Design the stationary contact for one pole of a 600 V breaker that carries 100 A for years and must still open after a 25 kA fault; 6,000 are needed a year. It is brazed to a flat copper bar 20 mm wide that ends 6.5 mm beyond the contact's centre, and an arc runner leaves it a space 13 mm wide. The moving contact, 12 mm long and 8 mm wide, comes down on it with 23 N, can wander 1.2 mm sideways, and in the closed position has its face 3 mm above the bar.

With only 23 N behind it, the contact must not weld when fault current passes, and it has to survive the arc. Silver-tin oxide does both better than plain silver and still conducts well. The oxide is mixed in as powder, so the piece is pressed and sintered to shape.

Braze wets the oxide poorly, so a piece of this one material throughout could come off its bar. The lowest 0.4 of its height is therefore fine silver, pressed and sintered together with the rest, and this side is brazed to the bar. Above it, 2.6 of silver-tin oxide are left to face the arc.

Pressing favours a plain prism, and nothing here asks for more. The height is 3, which brings its face level with the closed moving contact.

It is 12 square. Along the bar that matches the moving contact and stays 0.5 short of the bar's end. Across, it gives 2 on each side of the 8 wide moving contact, more than the 1.2 that this can wander, so the arc starts on silver and not on the bar. It also leaves 0.5 to the runner on either side. The upright corners have a radius of 1, which spares the press tool sharp corners.

CAD program (OpenSCAD, mm):

```openscad
// Fixed contact.

$fn = 96;

TIP_T = 3;  // the lowest 0.4 is fine silver, for the braze; the rest is silver-tin oxide
FIXED_TIP = [12, 12];

// A plate that stands on Z = 0, centred in X and Y, with its upright edges rounded.
module block(size, height, r) {
    linear_extrude(height)
        offset(r = r)
            square([size[0] - 2 * r, size[1] - 2 * r], center = true);
}

block(FIXED_TIP, TIP_T, r = 1);
```
